A bundle of seven 4 mm air tubes round a sensor lead, about 13 mm thick, crosses in front of the upright box-section spine of a door gripper. This small piece gives it a tie point there. The spine's front face is 40 mm wide with 4 mm corner radii, and the bundle's centre runs about 13 mm in front of it. The tie is a common 4 mm cable tie. The load is a few newtons from the tubes' weight and springiness. Operators' hands and sleeves pass close by, the hall is humid, and 12 pieces are needed a year.

With a load of a few newtons, the piece only has to be stiff enough to survive a knock and smooth enough not to catch a sleeve. I cut it by laser from 3 mm 304 sheet and weld its straight edge to the spine.

It is 25 mm wide, so it stays on the 32 mm flat between the spine's corner radii. It stands out 13 mm, as far as the bundle's centre and no further. The slot is 10 × 4 mm: the 4 mm tie passes flat, with room to thread it back. The two outer corners have 4 mm radii. The laser leaves the edges square, and sharp for hands, sleeves, tubes and tie: before the piece is welded on, all edges but the welded one, the slot's included, are deburred and rounded by 0.5 mm.

The model, in FreeCAD:

```python
"""Hose ledge."""

import FreeCAD as App
import Part
from FreeCAD import Vector

thin_t = 3
ledge_w = 25
ledge_reach = 13
edge_r = 0.5  # for hands, sleeves, tubes and tie

ledge = Part.makeBox(ledge_w, ledge_reach, thin_t, Vector(-ledge_w / 2, -ledge_reach, 0))
corners = [e for e in ledge.Edges
           if abs(e.CenterOfMass.z - thin_t / 2) < 0.01 and e.CenterOfMass.y < -ledge_reach + 0.01]
ledge = ledge.makeFillet(4, corners)

# for a tie
slot_l, slot_w = 10, 4
x = (slot_l - slot_w) / 2
y = -ledge_reach / 2
r = slot_w / 2
slot = Part.Wire([
    Part.LineSegment(Vector(-x, y - r, 0), Vector(x, y - r, 0)).toShape(),
    Part.Arc(Vector(x, y - r, 0), Vector(x + r, y, 0), Vector(x, y + r, 0)).toShape(),
    Part.LineSegment(Vector(x, y + r, 0), Vector(-x, y + r, 0)).toShape(),
    Part.Arc(Vector(-x, y + r, 0), Vector(-x - r, y, 0), Vector(-x, y - r, 0)).toShape(),
])
ledge = ledge.cut(Part.Face(slot).extrude(Vector(0, 0, thin_t)))

# the lower and the upper; the welded edge, last along y, stays square
rims = [e for e in ledge.Edges
        if abs(e.CenterOfMass.z - thin_t / 2) > 1 and e.CenterOfMass.y < -0.01]
ledge = ledge.makeFillet(edge_r, rims)

result = ledge
Part.show(result)
```
